Carries a small robot's wheel and takes the last gear step. Measured along its axis from the gearbox's joint, outboard positive:

- Bearings: plain bores, 5.7 mm at the outer faces, z = ±9.3. The outboard one starts at z = 8, the inboard one at z = -1.5.
- Wheel socket: 5.4 mm round with flats 3.7 mm apart, from z = 9.9 to 18.2.
- Driving pinion: 12 teeth, module 0.5, 20°, profile shift +0.5, 11.75 mm away, z = 4.9 to 7.3.
- Another gear turns freely on this shaft from z = -1.4 to 5.2, in a bore tapering from 5.87 to 6.0 mm.
- Speed 250 rpm, in grease.
- Torque 0.03 N·m running, 0.093 N·m for seconds when the wheel is jammed.
- 20 N across the axis at z = 23.7, by hand.

Yearly need: 3,000.

Gear, journals and wheel drive in one piece leave no joint to slip. Acetal runs well in plain bores and moulds cleanly, so I injection-mould it.

At 11.75 mm from a 12-tooth pinion the gear has 35 teeth, with a shift of -0.5. It is 2.1 mm wide, from z = 5.3 to 7.4. Jammed, it sees 0.093/0.00875 = 10.6 N. On one tooth's tip that means about 70 MPa at the root, around acetal's yield, so this is the first thing to test. Running torque gives a third of that.

The hand load bends the flatted end by 20 × 13.8 = 276 N·mm, about 25 MPa.

The mould parts at the gear's outboard face, and the shaft tapers 0.6° toward both ends. A core of 1.8 mm from each end thins the middle. A 7.4 mm shoulder beside the gear stops 0.1 mm short of the outboard bearing. The inboard end has the same flats.

The model, in CadQuery:

```python
"""Output shaft."""

import math
import cadquery as cq

DRAFT = 0.6
CASE_ROOM = 8
SHAFT_D = 5.4
SHAFT_FLATS = 3.7
SHAFT_HALF = 18.2
SHAFT_FLAT_Z = 9.9
SHAFT_CORE = 1.8
MODULE, PRESSURE_ANGLE, BACKLASH, END_PLAY = 0.5, math.radians(20), 0.07, 0.1
WHEEL_ADDENDUM, TOOTH_DEPTH = 1.3, 2.5  # in modules
OUTPUT_WHEEL = (35, -0.5, 5.3, 7.4)


def polar(r, angle):
    return r * math.cos(angle), r * math.sin(angle)


def lean(height):
    return height * math.tan(math.radians(DRAFT))


def turned(points):
    """A half section (r, z) revolved about z."""
    return cq.Workplane("XZ").polyline(points).close().revolve(360, (0, 0, 0), (0, 1, 0))


def shaft_r(z):
    """The output shaft is drafted toward both ends; it is 5.4 x 3.7 in the middle of its flats."""
    return SHAFT_D / 2 + lean((SHAFT_FLAT_Z + SHAFT_HALF) / 2 - (z if z > OUTPUT_WHEEL[2] else -z))


def shaft_end(tip_chamfer):
    """The flatted end of the output shaft."""
    stations = ((SHAFT_FLAT_Z, 0), (SHAFT_HALF - 0.3, 0), (SHAFT_HALF, -tip_chamfer))
    side = [(shaft_r(z) + more, z) for z, more in stations]
    flat = [(r - (SHAFT_D - SHAFT_FLATS) / 2, z) for r, z in side]
    flats = cq.Workplane("XZ").polyline(flat + [(-x, z) for x, z in flat[::-1]]).close().extrude(SHAFT_D, both=True)
    return turned([(0, SHAFT_FLAT_Z), *side, (0, SHAFT_HALF)]).intersect(flats)


def half_tooth(teeth, shift, r):
    """Half the angle that an involute tooth spans at radius r."""
    pitch_r = MODULE * teeth / 2
    pressure = math.acos(min(pitch_r * math.cos(PRESSURE_ANGLE) / r, 1))
    thickness = MODULE * (math.pi / 2 + 2 * shift * math.tan(PRESSURE_ANGLE)) - BACKLASH / 2
    return thickness / (2 * pitch_r) + math.tan(PRESSURE_ANGLE) - PRESSURE_ANGLE - math.tan(pressure) + pressure


def spur_rim(teeth, shift, low, high):
    """A toothed rim from low to high, with a tooth on +x. The wheels' teeth are long, to stay in mesh when the bearings' play opens."""
    pitch_r = MODULE * teeth / 2
    tip_r = pitch_r + MODULE * (shift + WHEEL_ADDENDUM)
    root_r = tip_r - MODULE * TOOTH_DEPTH
    foot_r = pitch_r * math.cos(PRESSURE_ANGLE)
    flank = [(r, half_tooth(teeth, shift, r)) for r in (foot_r, (foot_r + tip_r) / 2, tip_r)]
    step, foot = 2 * math.pi / teeth, flank[0][1]
    rim = cq.Workplane("XY", origin=(0, 0, low)).moveTo(*polar(foot_r, -foot))
    for k in range(teeth):
        rising, falling = [[polar(r, k * step + way * half) for r, half in flank] for way in (-1, 1)]
        gap = [polar(root_r, k * step + a) for a in (foot, step / 2, step - foot)]
        rim = (
            rim.threePointArc(rising[1], rising[2])
            .threePointArc(polar(tip_r, k * step), falling[2])
            .threePointArc(falling[1], falling[0])
            .lineTo(*gap[0])
            .threePointArc(gap[1], gap[2])
        )
        if k < teeth - 1:
            rim = rim.lineTo(*polar(foot_r, (k + 1) * step - foot))
    return rim.close().extrude(high - low)


shaft = turned([(0, -SHAFT_FLAT_Z), *[(shaft_r(z), z) for z in (-SHAFT_FLAT_Z, *OUTPUT_WHEEL[2:], SHAFT_FLAT_Z)], (0, SHAFT_FLAT_Z)])
end = shaft_end(0.3)
shaft = shaft.union(end).union(end.rotate((0, 0, 0), (1, 0, 0), 180))
shaft = shaft.union(spur_rim(*OUTPUT_WHEEL))
shaft = shaft.union(
    cq.Workplane("XY", origin=(0, 0, OUTPUT_WHEEL[3])).circle(3.7).extrude(CASE_ROOM - END_PLAY - OUTPUT_WHEEL[3])
)
# cored from both ends
shaft = shaft.cut(
    turned([(0, -SHAFT_HALF), (SHAFT_CORE / 2, -SHAFT_HALF), (SHAFT_CORE / 2 - lean(SHAFT_HALF), 0), (SHAFT_CORE / 2, SHAFT_HALF), (0, SHAFT_HALF)])
)

result = shaft
```
